The front of an outdoor car charger needs a glossy panel that frames its display, four indicator lights and one touch key. It lies in a recess of the lid, 2.5 mm deep; from the panel's datum, y up, the recess runs from y −82.5 to 101, crowned to 103 in the middle, with half widths of 35.5 mm at y 68, 28.5 at y 45, 14.5 at y 0 and 14 at y −77.5, all 0.2 mm less at its floor. A window 31 × 16 mm at y 66 and light guides 8 × 1.4 mm at y 0, −19, −38 and −57 rise through it to the rim's height, and a 10 mm sensing electrode lies behind y 32.5; expect rain, sun, −30 to +50 °C and 20,000 panels a year.

A panel this visible wants a polished mould, so I choose flame-retardant polycarbonate, injected against a flat core that also carries the pins for the openings. It is 2.5 mm thick and ends level with the rim round it.

The outline follows the recess with 0.4 mm to spare at the floor, which takes moulding tolerance and adhesive. Only the lowest 1.2 mm of the edge is upright. Above that the panel slopes in to a smaller flat face, so light catches a broad bevel and not the joint.

Window and guides get openings 0.3 mm larger than themselves, which leaves 0.15 mm a side. The touch key needs no opening, since the electrode senses through the plastic. A round bead of 10 mm mean diameter, standing 0.5 mm proud, lets a finger find it in the dark.

CAD program (FreeCAD, mm):

```python
"""Fascia."""

import FreeCAD as App
import Part
from FreeCAD import Vector

RIM_H = 14.5
RIM_W = 2.5
RECESS_Z = 12
CROWN = 2
RIM = 103.5, -85, [(31, 98), (35, 83), (38, 68), (35.5, 56), (31, 45), (22, 23), (17, 0), (16, -24), (16.5, -77.5)]  # top, bottom, flank
FACE = 98.5, -80, [(27, 95), (28.5, 88), (29.5, 79), (27, 70), (23, 60), (14.5, 28), (10, 0), (9.5, -24), (10.5, -75.5)]
WINDOW_W, WINDOW_H, WINDOW_Y = 31, 16, 66
RING_D, RING_Y = 11, 32.5
LIGHT_W, LIGHT_H, LIGHT_PITCH = 8, 1.4, 19
LIGHTS = [(0, -k * LIGHT_PITCH) for k in range(4)]


def pads(places, w, h, z0, z1):
    """Rectangular blocks, w by h, centred on the places and reaching from z0 up to z1."""
    return [Part.makeBox(w, h, z1 - z0, Vector(x - w / 2, y - h / 2, z0)) for x, y in places]


def tangent_arc(start, end, tangent):
    """An arc from start to end that leaves start along the unit vector tangent."""
    chord = end - start
    bisector = tangent + chord / chord.Length
    middle = start + bisector * (chord.Length / bisector.dot(bisector))
    return Part.Arc(start, middle, end).toShape()


def shield(shape, inset, z):
    """The tapering outline of rim and fascia."""
    top, bottom, flank = shape[0] - inset, shape[1] + inset, [Vector(x - inset, y, z) for x, y in shape[2]]
    first, last = flank[0], flank[-1]
    upper_end = Vector(first.x - 1.1 * (top - first.y), top, z)
    lower_end = Vector(last.x - (last.y - bottom), bottom, z)

    curve = Part.BSplineCurve()
    curve.interpolate(flank)
    side = curve.toShape()
    upper = tangent_arc(first, upper_end, side.tangentAt(side.FirstParameter) * -1)
    lower = tangent_arc(last, lower_end, side.tangentAt(side.LastParameter))
    crown = Part.Arc(upper_end, Vector(0, top + CROWN, z), Vector(-upper_end.x, top, z)).toShape()
    base = Part.LineSegment(lower_end, Vector(-lower_end.x, bottom, z)).toShape()
    left = [e.mirror(Vector(0, 0, 0), Vector(1, 0, 0)) for e in (lower, side, upper)]
    return Part.Wire([upper, side, lower, base] + left + [crown])


edge, top, inset = 1.2, RIM_H - RECESS_Z, RIM_W + 0.6
part = Part.makeLoft([shield(RIM, inset, 0), shield(RIM, inset + 0.03, edge), shield(FACE, 0, top)], True, True)
part = part.cut(pads([(0, WINDOW_Y)], WINDOW_W + 0.3, WINDOW_H + 0.3, 0, top))
part = part.cut(pads(LIGHTS, LIGHT_W + 0.3, LIGHT_H + 0.3, 0, top))
# the bead round the touch key
part = part.fuse(Part.makeTorus(RING_D / 2 - 0.5, 0.6, Vector(0, RING_Y, top - 0.1)))

result = part.removeSplitter()
Part.show(result)
```
